We need a piece, 200 a year, that joins a servo motor to the underside of a gear case. The motor's pinion is longer than the case allows for: its teeth are centred 64 mm from the motor's flange face, and they must run level with a gear whose middle is 34 mm above the case's underside.

The motor has an 80 mm square flange with corners turned to 104 mm, a 70 mm spigot 3 mm high and four M6 screws on a 90 mm circle at 45°. These thread into the case, which has a matching 70 mm recess, 4 deep, and its own O-ring round it. The pinion's hub is 27.5 mm across and runs in grease, which must not leak at any attitude. The motor weighs 4.6 kg and gives 12 Nm at peak.

The thickness follows from the teeth: 64 − 34 = 30 mm. The load is small, so 6061-T6 aluminium does, milled from plate in two set-ups; at 200 a year a casting would need the same machining anyway.

The top repeats the motor's spigot, 69.95 mm and 3 high, and the underside repeats the case's recess, 70 mm and 4 deep. The pinion therefore keeps its centre distance through both joints, and both spigots stop short of the floor so the flat faces meet. The outline is the motor's own, an 80 mm square with its corners turned to 104 mm.

A 40 mm hole gives the hub about 6 mm all round. Grease can reach the motor joint, so an O-ring groove for 2 mm cord runs round the lower recess, 2.5 wide and 1.55 deep. It just fits between the recess and the flats, with 1.25 mm of metal on each side. Four 6.6 mm holes let the motor's screws pass straight through.

The part in CadQuery (millimetres):

```python
"""Motor adapter. Sets the turning motor down to make room for the pinion's hub; the motor's screws pass through it."""

import cadquery as cq

CLEAR = {4: 4.5, 5: 5.5, 6: 6.6, 8: 9, 10: 11, 12: 13.5}
PILOT_PLAY = 0.05
EDGE = 0.5
TURN_MOTOR = dict(size=80, corner=104, spigot=70, pcd=90, screw=6, length=190, shaft=16, reach=35, key=5, key_out=2, key_from=7, key_length=20)
MOTOR_SPIGOT_H = 3
PINION_HOLE = 40
ADAPTER_T = 30


def o_ring_groove(bore, cord, width, depth):
    """A groove in a face, for an O-ring of that bore."""
    return (
        cq.Workplane("XY")
        .circle((bore + cord + width) / 2)
        .circle((bore + cord - width) / 2)
        .extrude(depth)
    )


TURN_MOTOR_O_RING, SMALL_O_CORD, SMALL_O_GROOVE = 73, 2, (2.5, 1.55)  # groove: width, depth
MOTOR_RECESS = MOTOR_SPIGOT_H + 1


def motor_flange(m, thickness):
    """A motor's square flange, with its corners turned off."""
    disc = cq.Workplane("XY").circle(m["corner"] / 2).extrude(thickness)
    return cq.Workplane("XY").rect(m["size"], m["size"]).extrude(thickness).intersect(disc)


spigot = (
    cq.Workplane("XY", origin=(0, 0, ADAPTER_T))
    .circle((TURN_MOTOR["spigot"] - PILOT_PLAY) / 2)
    .extrude(MOTOR_SPIGOT_H)
    .faces(">Z")
    .edges()
    .chamfer(EDGE)
)
recess = cq.Workplane("XY").circle(TURN_MOTOR["spigot"] / 2).extrude(MOTOR_RECESS)

result = (
    motor_flange(TURN_MOTOR, ADAPTER_T)
    .union(spigot)
    .faces(">Z")
    .workplane(origin=(0, 0, 0))
    .hole(PINION_HOLE)
    .cut(recess)
    .cut(o_ring_groove(TURN_MOTOR_O_RING, SMALL_O_CORD, *SMALL_O_GROOVE))
    .faces(">Z")
    .workplane(origin=(0, 0, 0))
    .polarArray(TURN_MOTOR["pcd"] / 2, 45, 360, 4)
    .hole(CLEAR[TURN_MOTOR["screw"]])
)
```
